In a robot's brake, a wheel slips between two friction linings when it is overloaded. A thin part is needed between the outer lining and the disc spring that presses it.

- The lining is 35.2 mm inside and 48 mm outside.
- The disc spring presses with 245 N, on a narrow edge 46 mm in diameter.
- Both sit on a hub 35 mm in diameter, with two flats 33.4 mm apart.
- The part must turn with the hub, so that only the linings slip. Its share of the friction torque is 1.8 N m.
- It must slide along the hub as the linings wear.
- The brake slips at up to 2,020 rpm, dry and free of oil.
- Axial room: 1 mm. Number a year: 3,000.

The spring touches on a thin circle near the rim, which would dig into the lining. A flat steel ring of the lining's full 48 mm spreads that force.

The ring's hole copies the hub: round at 35.3 mm, with two flats 33.6 mm apart. That leaves 0.2 mm across the flats, enough to slide as the linings wear. The flats drive near their ends, about 5.2 mm from their middle, so 1.8 N m becomes 1,800 / (2 × 5.2) = 173 N at each contact. On an edge only 0.76 mm thick that calls for a hard material, hence spring steel.

The shape is a flat outline without bends. Laser cutting makes it from sheet with no tool, and the flats cost nothing extra.

CAD program (build123d, mm):

```python
"""Large thrust ring. Spreads the disc spring's force over the lining. It turns with the hub, so that only the linings slip."""

from build123d import *

RATIO = 101  # flexspline held, circular spline driven
EFFICIENCY = 0.8
JOINT_SIZES = dict(
    name=("Large", "Medium", "Small"),
    r=(75, 58, 45),  # barrel and port
    cross=(89.3, 67.8, 61.7),  # output seam to the port's axis
    port=(86.7, 66, 54),  # joint axis to the port's face
    blend=(10, 7, 8),  # between barrel and port
    rim_low=(125, 93, 79),  # slanted rim, opposite the port
    rim_high=(172, 131, 111.5),  # slanted rim, over the port
    top=(178, 136, 117),  # crown of the cap
    cap_lean=(4, 5, 4),  # the cap's tall side leans in by this
    posts=((30, 90, 150, 210, 270, 330), (45, 135, 225, 315), (60, 180, 300)),  # cap screws
    post_r=(65, 49, 36),
    lip=(4, 3.5, 3),  # keyholed rim of a flange
    gap=(7, 5, 4),  # spanner gap under the flat ring
    band_t=(3.2, 2.5, 2),  # of the rubber rings
    wall=(4, 3.5, 3.5),
    land=(10.5, 7, 8),  # tapped ring behind a seam face
    pilot_r=(57.5, 44.5, 32.5),
    seam_m=(6, 4, 3),
    seam_r=(66, 51, 38.5),
    seam_side=(5, 5, 4),  # seam screws on each side
    seam_screw=(16, 12, 10),
    keyhole_d=(12.5, 9, 7),
    gear=(32, 25, 17),  # frame size of the hat-type strain wave unit
    gear_r=(71, 55, 40),
    gear_z=(11, 9, 6),  # face of the circular spline
    gear_long=(42, 34, 26.5),
    gear_m=(5, 4, 3),
    gear_screw_r=(66, 51, 37),
    gear_screw_turn=(15, 0, 15),  # clear of the pillars
    gear_screw=(35, 30, 25),
    spline_r=(55, 42.5, 30),
    spline_h=(14, 10, 6.5),
    race_r=(58, 45, 32),  # crossed rollers
    brim=(3.6, 3.3, 3),  # flexspline's flange
    output_screw_r=(50, 38.5, 27),
    output_screws=(12, 12, 8),
    output_screw=(35, 25, 20),
    journal=(30, 25, 17),  # motor shaft
    shaft_bore=(21, 19, 14),
    axle_d=(19.05, 17.46, 12.7),  # drawn tube
    axle_seat=(17, 15, 10),
    axle_bore=(14, 12, 8),
    guide_flats=(22.225, 19.05, 12.7),  # hexagon bar
    web=(9, 8.5, 6.5),  # wall between gear and motor
    stator_d=(85, 70, 50),
    stator_bore=(63, 51, 35),
    stack=(33, 23, 14),
    winding=(5.5, 5, 4),  # each end winding
    winding_rim=(2.2, 2, 1.6),
    rotor_bore=(51, 40, 26),
    hub_land=(12, 10, 8),  # pressed length, behind a sliding pilot: about 7.5, 5 and 3 kN
    star_seat=(35, 30, 22),
    lining_d=(48, 43, 31),  # the star wheel's ring, and the dry lining on each side of it
    clutch_d=(46, 42, 29),  # disc springs of 245, 145 and 63 N: at a friction of 0.35 the wheel slips at 3.6, 1.9 and 0.6 N m
    clutch_t=(0.76, 0.61, 0.38),
    clutch_cone=(0.7, 0.7, 0.5),  # free
    clutch_press=(0.4, 0.4, 0.25),  # they are drawn free: half of this into the thrust ring, half into the shim
    shim_d=(45, 42, 30),  # DIN 988
    spoke=(10, 10, 7.5),  # wide at the root; caught at top speed it springs, at 950, 1140 and 950 MPa, and the pin gets 1.5 kN at most
    pin_bush=(16, 16, None),  # length of the hardened bush that guides the pin
    pin_boss=(15, 15, 11),
    boss_on=(0, 12, 0),  # where the wall is near, the boss runs on into it
    pin_r=(51, 43, 32.5),  # brake pin from the axis
    plate_z=(121.5, 97.5, 73),
    dowel_post=(90, 45, 60),  # the pillars this far to each side of the port carry the plate's dowels
    head_r=(22, 19, 15),  # inner face of both read heads
    disc_lines=(2048, 1800, 1500),  # of the motor encoder: 12 to the millimetre under the optical head
    board_trim=(0, 1.2, 0),  # taken off the board where the cap leans in
    post=(25, 10, 15),  # standoff between board and cap
    peak=(330, 150, 56),  # N m at the output, the controller's limit
    speed=(120, 180, 180),
    gear_torques=((178, 281, 433), (87, 140, 204), (31, 51, 70)),  # high-torque series: for 10,000 h at 2000 rpm, lasting, repeated peak
    motor_torque=(3.4, 1.55, 0.42),  # lasting, up to the joint's top speed
    motor_amps=(19, 13, 4.4),  # at that torque
    motor_wire=("AWG14", "AWG16", "AWG20"),
    terminal_back=(23, 20, 18),  # from the board's edge, so that the motor's leads can bend
    cans=(4, 3, 1),  # hybrid polymer capacitors, 3 A of ripple each, for 0.6 x the motor's current
    sink_at=((36, 23.3), (23, 21.7), None),  # middle of a heavy bridge: toward the motor's leads, and across
    pairs=((2, 2), (2, 1), (1, 1)),  # of supply wires at J1 and at J2
    grommet_bore=(8, 3, 5),  # the elbow's grips its wires; the others let them turn
    loop_post=(90, None, 300),  # the cap standoff that the wires are tied to, after a free loop under the cap
    loop_at=((61.4, 3.3, 15.5), None, (32.9, 2.5, 10)),  # that tie: out, aside, and over the board's underside
    passes_on=(20, 8.7, 5.9),  # amps to the next board, at most
    fuse=(None, 10, 6.3),  # amps, slow, where the wires that go on are thinner than those that come in
)
STAR_T = 1.52
LINING_T, THRUST_T, SHIM_T, HUB_FLAT, RING_PLAY = 1, 0.76, 0.3, 0.8, 0.15
PIN_SHANK = 18
PIN_HEAD = 3
SPRING_FITTED = 6
ROD_D = 2
PLATE_T = 6.35
DISC_BELOW = 3
BOARD_POST = 12
BOARD_T = 1.6


class Size:
    """One column of JOINT_SIZES, and the heights that follow from it."""

    def __init__(self, column):
        for key, values in JOINT_SIZES.items():
            setattr(self, key, values[column])
        self.rated = int(min(self.motor_torque * RATIO * EFFICIENCY, self.gear_torques[1]))
        self.inner = self.r - self.wall
        self.nose = self.lip + self.gap
        self.pitch_r = self.gear * 1.27
        self.race_z = self.gear_z + self.spline_h
        self.seat = self.gear_z + self.gear_long
        self.floor = self.seat + self.web
        self.stack_z = self.floor + 1 + self.winding
        self.deck = self.stack_z + self.stack
        self.star_z = self.deck + self.winding + 1.5
        self.star_tip = self.pin_r - ROD_D / 2 - 0.8
        self.clutch_z = self.star_z + STAR_T + LINING_T
        self.shim_z = self.clutch_z + THRUST_T + self.clutch_t + self.clutch_cone - self.clutch_press
        self.clip_z = self.shim_z + SHIM_T
        self.pin_z = self.star_z - PIN_HEAD - 1  # under the head, brake released
        self.pin_floor = self.pin_z - PIN_SHANK - SPRING_FITTED
        self.disc_z = self.plate_z - DISC_BELOW
        self.plate_top = self.plate_z + PLATE_T
        self.board_z = self.plate_top + BOARD_POST
        self.board_r = self.post_r + 4
        self.post_top = self.board_z + BOARD_T + self.post
        self.skirt_z = self.cross + self.r + 0.5
        self.tie_r = self.post_r - 6
        self.terminal_r = self.board_r - self.terminal_back
        self.seam_angles = [side * 180 * k / (self.seam_side + 1) for side in (1, -1) for k in range(1, self.seam_side + 1)]


SIZES = LARGE, MEDIUM, SMALL = Size(0), Size(1), Size(2)
UP = (Align.CENTER, Align.CENTER, Align.MIN)
s = LARGE

with BuildPart() as ring:
    Cylinder(s.lining_d / 2, THRUST_T, align=UP)
    with BuildSketch():
        Circle(s.star_seat / 2 + RING_PLAY)
        Rectangle(s.star_seat - 2 * HUB_FLAT + 0.2, s.lining_d, mode=Mode.INTERSECT)
    extrude(amount=THRUST_T, mode=Mode.SUBTRACT)

result = ring.part
```
